Line a stator slot so that no winding wire touches steel: the motor runs at 380 V, the middle of the slot reaches about 143 °C, and 60,000 liners are needed a year. Measured from the shaft's axis, the slot has a mouth 3.5 wide, shoulders at 54.5, flanks that leave teeth 15 wide every 30 degrees, and a floor at 72.5 with corners of R1.5; it is 105 long, and at each end a moulded plate 4 thick carries on the same outline. After winding, a strip 12.6 wide is pushed in lengthwise behind the mouth to close the slot, and it has to overlap the insulation on both sides.

At 143 °C the insulation must be class F or better, and it has to fold sharply without cracking. Aramid paper does both when it is folded hot over a form. A steel-rule die cuts the blanks flat.

The paper is 0.5 thick and follows floor and flanks. It then turns in under the tooth tips as far as the mouth, so the steel there is covered too. The strip laps these two returns by (12.6 - 3.5) / 2 = 4.55 on each side, which closes the path from wire to tooth.

At 110 long it stands 2.5 out of each end of the stack. That carries it past the sheets' edges and still ends inside the 4 mm plates, where the wire can't tear it.

CAD program (FreeCAD, mm):

```python
"""Slot liner. It lines the floor and flanks of a slot, and turns in under the tooth tips as far as the slot's mouth; its origin lies on the motor's axis."""

import math
import FreeCAD as App
import Part
from FreeCAD import Vector

SHEET_T = 0.5
SHEETS = 210
STACK_L = SHEET_T * SHEETS
SLOTS = 12
TOOTH_W = 15
SLOT_PITCH = 360 / SLOTS
SLOT_MOUTH, SLOT_TOP, SLOT_FLOOR, SLOT_R = 3.5, 54.5, 72.5, 1.5
LINER_T, LINER_PROUD, LINER_FOLD_R = 0.5, 2.5, 0.5
LINER_L = STACK_L + 2 * LINER_PROUD


def outline(points):
    """A face through the corners (u, v) or (u, v, radius)."""
    corners = [Vector(p[0], p[1], 0) for p in points]
    arcs, ends = [], []
    for i, p in enumerate(points):
        corner = corners[i]
        if len(p) == 2:
            arcs.append(None)
            ends.append((corner, corner))
            continue
        radius = p[2]
        back = (corners[i - 1] - corner).normalize()
        ahead = (corners[(i + 1) % len(corners)] - corner).normalize()
        half = back.getAngle(ahead) / 2
        start = corner + back * (radius / math.tan(half))
        end = corner + ahead * (radius / math.tan(half))
        middle = corner + (back + ahead).normalize() * (radius / math.sin(half) - radius)
        arcs.append(Part.Arc(start, middle, end).toShape())
        ends.append((start, end))
    edges = []
    for i, arc in enumerate(arcs):
        if arc:
            edges.append(arc)
        edges.append(Part.LineSegment(ends[i][1], ends[(i + 1) % len(ends)][0]).toShape())
    return Part.Face(Part.Wire(edges))


def slot_corners(inset=0.0):
    """A slot that lies along X, as (x, y) of its upper half: at the shoulder and at the floor."""
    half = math.radians(SLOT_PITCH / 2)
    return [(x, x * math.tan(half) - (TOOTH_W / 2 + inset) / math.cos(half)) for x in (SLOT_TOP + inset, SLOT_FLOOR - inset)]


def both_halves(upper):
    """Corners over the X axis, led in by their mirror images."""
    return [(x, -y, *r) for x, y, *r in upper] + upper[::-1]


(shoulder, floor), (inner_shoulder, inner_floor) = slot_corners(), slot_corners(LINER_T)
outer = [(SLOT_TOP, SLOT_MOUTH / 2), (*shoulder, LINER_FOLD_R + LINER_T), (*floor, SLOT_R)]
inner = [(SLOT_TOP + LINER_T, SLOT_MOUTH / 2), (*inner_shoulder, LINER_FOLD_R), (*inner_floor, SLOT_R - LINER_T)]
liner = outline(both_halves(outer) + both_halves(inner)[::-1]).extrude(Vector(0, 0, LINER_L))

result = liner
Part.show(result)
```
